One sheet closes each 75 mm laminated stator core of a servo motor: it must lock to the sheet before it, which has twelve pegs 2.02 mm across and 0.3 mm high at radius 70 mm, every 30° from 0°, yet let go of the next core made after it. Inside turns a 100.8 mm rotor with a 0.6 mm air gap and a field of up to 200 Hz; twelve coils, each of 23 turns of two 1.5 mm wires, are wound round teeth that carry 1.45 mWb each over the core's length. Four M6 screws pass at radius 85 mm from 22.5°, and three 6 mm pins at radius 86 mm (157.5°, 247.5°, 337.5°) must keep the core centred while the aluminium housings grow; it all stays inside a 174 mm square, and 30,000 are needed a year.

At 200 Hz a 0.5 mm sheet of M400-50A keeps eddy currents low, and a progressive die stamps it.

The locks are plain 2.0 mm holes, pierced right through. They grip the 2.02 mm pegs of the sheet before, and with no pegs of its own this sheet can't hold the next core.

The bore is 102 mm. Teeth 14 mm wide carry 1.45 mWb / (14 × 75 mm²) = 1.4 T, short of saturation. The slots run from 53.5 to 74.5 mm radius and have about 415 mm² each. Two coil sides bring 92 × 1.77 = 163 mm² of copper, a fill of 39%, which leaves room for insulation and for winding in place through a 4.5 mm mouth.

The outline is an octagon 172 mm across flats, whose corners make room for the screws outside the slots. The pin slots are 8 mm long radially but only 6.02 mm wide: the pins can move outward with the aluminium, and the three slots together hold the centre.

CAD program (CadQuery, mm):

```python
"""Stator end lamination."""

from math import cos, pi, radians, sin, tan
import cadquery as cq

CLEARANCE = {2: 2.2, 3: 3.4, 4: 4.5, 5: 5.5, 6: 6.6}
TIE_R = 85
TIE_ANGLE = 22.5
TIE_SIZE = 6
PIN_R = 86
PIN_ANGLES = (157.5, 247.5, 337.5)
PIN_D = 6
PIN_SLOT = (8, PIN_D + 0.02)
CORE_AF = 172
BODY_R = 2
SHEET, INTERLOCK_D = 0.5, 2
STATOR_LOCK_R = 70
TEETH, BORE_D, TOOTH_W = 12, 102, 14
SLOT_MOUTH, SLOT_TOP, SLOT_FLOOR, SLOT_R = 4.5, 53.5, 74.5, 1.5


def polar(r, angle):
    return r * cos(radians(angle)), r * sin(radians(angle))


def ring_of(r, count, first=0):
    return [polar(r, first + 360 * k / count) for k in range(count)]


def slope(angle):
    return tan(radians(angle))


def both_sides(half):
    """An outline that is symmetric about x, from its corners on the +y side."""
    return [(x, -y) for x, y in reversed(half) if y] + half


def octagon(flats):
    return ring_of(flats / 2 / cos(pi / 8), 8, 22.5)


TIES = ring_of(TIE_R, 4, TIE_ANGLE)
PINS = [polar(PIN_R, a) for a in PIN_ANGLES]
STATOR_LOCKS = ring_of(STATOR_LOCK_R, TEETH)
TOOTH_ANGLES = [360 * k / TEETH for k in range(TEETH)]
SLOT_ANGLES = [a + 180 / TEETH for a in TOOTH_ANGLES]


def slot_flank(s):
    """Half the slot's width at s from the axis, along the slot's middle."""
    return s * slope(180 / TEETH) - TOOTH_W / 2 / cos(pi / TEETH)


SLOT_CORNER = (SLOT_FLOOR, slot_flank(SLOT_FLOOR))
SLOT = both_sides([SLOT_CORNER, (SLOT_TOP, slot_flank(SLOT_TOP)), (SLOT_TOP, SLOT_MOUTH / 2), (BORE_D / 2 - 2, SLOT_MOUTH / 2)])

# One winding slot, along +x
slot = (
    cq.Workplane("XY")
    .polyline(SLOT).close()
    .extrude(SHEET)
    .edges("|Z").filter(lambda e: abs(e.Center().x - SLOT_TOP) < 0.01).fillet(0.3)
    .edges("|Z").filter(lambda e: abs(e.Center().x - SLOT_FLOOR) < 0.01).fillet(SLOT_R)
)

lamination = (
    cq.Workplane("XY")
    .polyline(octagon(CORE_AF)).close()
    .extrude(SHEET)
    .edges("|Z").fillet(BODY_R)
)
for angle in SLOT_ANGLES:
    lamination = lamination.cut(slot.rotate((0, 0, 0), (0, 0, 1), angle))

# Bore, tie holes and interlock holes
holes = (
    cq.Workplane("XY").circle(BORE_D / 2).extrude(SHEET)
    .pushPoints(TIES).circle(CLEARANCE[TIE_SIZE] / 2).extrude(SHEET)
    .pushPoints(STATOR_LOCKS).circle(INTERLOCK_D / 2).extrude(SHEET)
)
lamination = lamination.cut(holes)

# Radial slots for the pins
for pin, angle in zip(PINS, PIN_ANGLES):
    pin_slot = cq.Workplane("XY").slot2D(*PIN_SLOT).extrude(SHEET)
    lamination = lamination.cut(pin_slot.rotate((0, 0, 0), (0, 0, 1), angle).translate((*pin, 0)))

result = lamination
```
